A microscope is focused by a hand knob on each side, both of the same design, so 600 are needed a year. Distances run outward from the face of the fixed bearing bush. The knob must grip an 8 mm shaft that ends at 32 mm, and be removable. A fixed reducer housing, 22 mm across, stands out to 14 mm round the shaft. A shim and a wave washer, 27.6 mm outside and 23 mm inside, need a turning face to press on at 2.4 mm, with 40 N. A separate fine knob, 41 mm across, starts at 34.2 mm and turns independently. Fingertips turn the pair against about 0.2 N m, for hours, often in gloves and without looking.

Long work by fingertip calls for a large, ribbed grip. At 60.8 mm diameter, 0.2 N m takes 0.2 / 0.0304 = 6.6 N at the rim. The knob is turned from aluminium, tumbled and anodised black.

It is 33 mm long and sits 0.7 mm off the bush, which leaves 0.5 mm to the fine knob. The inner side has two steps: a recess 28 mm wide and 1.7 mm deep, whose floor is the washer's face, and a pocket 23 mm wide, 14 mm deep in all, that clears the reducer. Beyond it a bore of 8.04 mm fits the shaft.

An M4 set screw in a radial hole, 20 mm from the inner face, holds it; the hole's outer 16 mm is opened to 4.5 mm so that only the inner end needs a thread. The 74 ribs are 1.8 mm deep and hobbed straight through. They run out on the outer cone, so no groove is needed for the hob.

The part in build123d (millimetres):

```python
"""Coarse knob. Its ribs run out on the cone.

z = 0 is the knob's inner face, 0.7 out from the bush's face, and z points outward.
FLANK_X, COARSE_X and REDUCER_X count from the middle of the microscope."""

import math
from build123d import *

UP = (0, 0, 1)
RIGHT = (1, 0, 0)
CUT = Mode.SUBTRACT


def polar(radius, angle, centre=(0, 0)):
    return (centre[0] + radius * math.cos(math.radians(angle)), centre[1] + radius * math.sin(math.radians(angle)))


SHIM_T = 1
FLANK_X = 90.5
COARSE_X = 102.7
COARSE_L = 33
BUSH_T = 11.5
RIBS, RIB_MODULE = 74, 0.8  # the coarse knobs' grip
WAVE = (23, 27.6, 0.3, 1.4)  # bore, outside, sheet and working height of the focus drive's friction springs
WAVE_SEAT = FLANK_X + BUSH_T + SHIM_T + WAVE[3] - COARSE_X
REDUCER_D = 22
REDUCER_X = (96, 116)
KNOB_SCREW = 20
BACKLASH = 0.05


def facing(at, way=UP, turn=None):
    """A place whose z axis points the given way."""
    return Location(Plane(at, x_dir=turn, z_dir=way))


def outline(corners):
    """A sketch through corners (u, v) or (u, v, radius)."""
    with BuildSketch() as sketch:
        with BuildLine():
            Polyline(*[c[:2] for c in corners], close=True)
        make_face()
        for u, v, radius in (c for c in corners if len(c) == 3):
            fillet(sketch.vertices().sort_by_distance((u, v, 0))[0], radius)
    return sketch.sketch


def turned(*corners, mode=Mode.ADD):
    """A body of revolution about z, through corners (radius, z)."""
    revolve(Plane.XZ * outline(corners), Axis.Z, mode=mode)


def holes(d, depth, way, points, lead=0):
    """Holes into a face that looks the given way, with a lead-in chamfer if one is named."""
    with Locations(*[facing(p, way) for p in points]):
        Cylinder(d / 2, depth, align=(Align.CENTER, Align.CENTER, Align.MAX), mode=CUT)
        if lead:
            Cone(d / 2, d / 2 + lead, lead, align=(Align.CENTER, Align.CENTER, Align.MAX), mode=CUT)


def gear_outline(teeth, module):
    """Involute teeth, the first one on +x."""
    pitch = module * teeth / 2
    base, root, tip = pitch * math.cos(math.radians(20)), pitch - 1.25 * module, pitch + module
    foot = max(base, root)
    unwound = lambda r: math.degrees(math.tan(a := math.acos(base / r)) - a)
    half = lambda r: 90 / teeth - math.degrees(BACKLASH / 2 / pitch) + unwound(pitch) - unwound(r)
    with BuildSketch() as gear:
        with BuildLine():
            for a in (360 * k / teeth for k in range(teeth)):
                for s in (-1, 1):
                    if foot > root:
                        Line(polar(root, a + s * half(foot)), polar(foot, a + s * half(foot)))
                    ThreePointArc(*[polar(r, a + s * half(r)) for r in (foot, pitch, tip)])
                Line(polar(tip, a - half(tip)), polar(tip, a + half(tip)))
                Line(polar(root, a + half(foot)), polar(root, a + 360 / teeth - half(foot)))
        make_face()
    return gear.sketch


def coarse_blank():
    r, rim, floor = REDUCER_D / 2 + 0.5, RIB_MODULE * (RIBS / 2 + 1), REDUCER_X[1] - COARSE_X + 0.7
    with BuildPart() as knob:
        turned((r, WAVE_SEAT), (14, WAVE_SEAT), (14, 0), (rim - 2, 0), (rim, 2), (rim, 24), (27.5, COARSE_L - 2), (25, COARSE_L), (4.02, COARSE_L),
               (4.02, floor), (r, floor))
        holes(4, rim - 3, RIGHT, [(rim, 0, KNOB_SCREW)])
        holes(4.5, 16, RIGHT, [(rim, 0, KNOB_SCREW)])
    return knob.part


blank = coarse_blank()
teeth = RIBS
level = 0
module = RIB_MODULE
width = COARSE_L

with BuildPart() as gear:
    add(blank)
    with BuildSketch(Plane.XY.offset(level)):
        Circle(module * (teeth / 2 + 2))
        add(gear_outline(teeth, module), mode=CUT)
    extrude(amount=width, mode=CUT)

result = gear.part
```
